Background: the link between the lift joint and the knee of a walking robot's leg. There are six legs, three on each side, so 1,200 links a year.

- It bolts to two parallel servo horns whose axes are 80 mm apart and whose faces lie in one plane. Each horn is a 20 mm disc with four M3 threads on a 14 mm circle, at 45° to the line between the axes, and a centre screw that is fitted and reached from outside, with a 5.6 mm head.
- The foot pushes up with as much as 11 N, in a plane 18.5 mm behind the horn faces, on the servos' side. The lift horn turns the link with 0.58 N m steadily.
- A flat lead of three 1.3 mm wires runs along the inner face and is tied down halfway.
- Left and right legs should use the same piece.

Both horn faces lie in one plane, so the link can be a flat plate: 3 mm 5052-H32, laser-cut, tumbled and anodised. With no bend or countersink it turns over to serve the other side.

Round ends of 12 mm radius cover the horn discs with 2 mm to spare. Each end has a 6 mm hole that clears the centre screw's head and four 3.2 mm screw holes. The drive torque puts 0.58 N m / (4 x 7 mm) = 21 N on each screw.

The lower edge is straight. The upper one is hollowed to a 60 mm radius, leaving a waist 11.9 mm deep halfway along. A cable tie drawn tight there can't slide towards the wider ends.

The waist is also the weakest section. The foot's load acts 20 mm from the plate's middle, 0.22 N m; taken wholly as bending across the 3 mm thickness it gives 12 MPa. The drive torque adds at most 8 MPa, and the sum is far below yield.

The part in FreeCAD (millimetres):

```python
"""Thigh."""

import math
import FreeCAD as App
import Part
from FreeCAD import Vector

HORN_CIRCLE = 14
PLATE_T = 3
HORN_HOLE, HORN_PILOT = 3.2, 6  # the head of a horn's centre screw finds the pilot hole
THIGH_L = 80
THIGH_R, THIGH_HOLLOW_R = 12, 60


def meet(a, ra, b, rb):
    """The point at ra from a and at rb from b that lies left of the line from a to b."""
    span = b - a
    along = (ra**2 - rb**2 + span.Length**2) / (2 * span.Length)
    way = span / span.Length
    return a + way * along + Vector(-way.y, way.x, 0) * math.sqrt(ra**2 - along**2)


def toward(a, b, distance):
    return a + (b - a) * (distance / (b - a).Length)


def horn_holes():
    angles = [math.radians(45 + 90 * i) for i in range(4)]
    return [Vector(math.cos(a), math.sin(a), 0) * (HORN_CIRCLE / 2) for a in angles]


def horn_pattern(center):
    holes = [Part.makeCylinder(HORN_PILOT / 2, PLATE_T + 2, center - Vector(0, 0, 1))]
    for place in horn_holes():
        holes.append(Part.makeCylinder(HORN_HOLE / 2, PLATE_T + 2, center + place - Vector(0, 0, 1)))
    return holes


hip, knee = Vector(0, 0, 0), Vector(THIGH_L, 0, 0)
hollow = meet(hip, THIGH_R + THIGH_HOLLOW_R, knee, THIGH_R + THIGH_HOLLOW_R)

hip_low, knee_low = Vector(0, -THIGH_R, 0), Vector(THIGH_L, -THIGH_R, 0)
hip_top, knee_top = toward(hip, hollow, THIGH_R), toward(knee, hollow, THIGH_R)
outline = Part.Wire([
    Part.LineSegment(hip_low, knee_low).toShape(),
    Part.Arc(knee_low, Vector(THIGH_L + THIGH_R, 0, 0), knee_top).toShape(),
    Part.Arc(knee_top, hollow - Vector(0, THIGH_HOLLOW_R, 0), hip_top).toShape(),
    Part.Arc(hip_top, Vector(-THIGH_R, 0, 0), hip_low).toShape(),
])
thigh = Part.Face(outline).extrude(Vector(0, 0, PLATE_T))
thigh = thigh.cut(horn_pattern(hip) + horn_pattern(knee))

result = thigh
Part.show(result)
```
